We need a clear window that shows a status light through the nose of a pool robot and holds the lamp. Take the centre of the opening, on the outer surface, as the datum.

The opening is upright, 9.8 × 19.8 mm at the surface with 3 mm corners. Its sides close in by 1° each toward the inside, through a 2.5 mm wall. The surface leans back 11° toward the top and is crowned from top to bottom, with a radius of about 85 mm. The window should lie flush with it.

The lamp is a potted block, 5.85 × 15.85 mm at the front with 1.45 mm corners and about 12 mm long. It widens by 0.55° a side, to about 6.1 × 16.1 mm at the back; its front is cut to the same 11°. Its lead leaves at the back.

Water stands on both sides, so there is no pressure across the window and no seal is needed. Expect chlorine, sun and the odd knock against a wall. Quantity: 20,000 a year.

The lamp has to be held and seen, so the window becomes a cup: closed at the front, open at the back, with the lamp glued inside. Polycarbonate is clear and takes knocks. Plain grades yellow in the sun, so it must be a UV-stabilised one.

The outside is about 9.7 × 19.7 mm and follows the opening's 1° taper, which leaves a glue gap of about 0.1 mm all round. The taper doesn't set the depth: the cup could sink about 5 mm before it wedges, so a jig holds it at the surface until the glue sets. The front leans 11° at its centre and is crowned to the nose's radius of about 85 mm, so it lies flush from top to bottom. A flat front, level with the nose at its centre, would stand about 0.6 mm proud at its top and bottom edges, where a wall can catch it.

The pocket is 6 × 16 mm and widens slightly toward the back, so the core pulls out and the lamp slides in. Its end is cut flat at 11°, so the lamp's slanted face lies flat against it. The front is 1.8 mm thick in the middle, and the crown leaves 1.3 to 1.4 mm at the ends of the pocket. The side walls are 1.6 to 1.8 mm.

The cup reaches 9 mm behind the surface, well past the 2.5 mm wall, and guides most of the lamp's length. The mould parts at the polished face, and the gate sits on the side, out of sight.

CAD program (CadQuery, mm):

```python
"""Lamp lens. A clear cup in the nose that holds the status lamp.

The origin is the centre of the opening on the outer surface; z points out of the nose and y points down.
"""

import math
import cadquery as cq

LAMP_WINDOW = (10, 20)
LAMP_TILT = 11
NOSE_R = 85  # the nose's crown at the window, from top to bottom


def pad(z, length, width, depth, r, draft):
    """A drafted block or pocket with round corners that narrows from its root at z, downwards."""
    outline = cq.Sketch().rect(length, width).vertices().fillet(r)
    plane = cq.Plane(origin=(0, 0, z), xDir=(1, 0, 0), normal=(0, 0, -1))
    return cq.Workplane(plane).placeSketch(outline).extrude(depth, taper=draft)


def lamp_face(drop=0.0):
    """It leans with the nose."""
    return cq.Plane(origin=(0, 0, -drop), xDir=(1, 0, 0), normal=(0, -math.tan(math.radians(LAMP_TILT)), 1))


def nose_drum():
    """The nose's crown, as a drum across the body that touches the lamp_face plane at the origin."""
    centre = lamp_face().toWorldCoords((0, 0, -NOSE_R))
    return cq.Workplane("YZ", origin=centre.toTuple()).circle(NOSE_R).extrude(20, both=True)


lens = pad(2.5, LAMP_WINDOW[0] - 0.25, LAMP_WINDOW[1] - 0.25, 11.5, 2.85, 1).intersect(nose_drum())

# the lamp's pocket; its end is flat, as the lamp's face is
above_lamp = cq.Workplane(lamp_face(1.8)).rect(40, 40).extrude(20)
pocket = pad(0, 6, 16, 10, 1.5, -0.55).cut(above_lamp)

result = lens.cut(pocket)
```
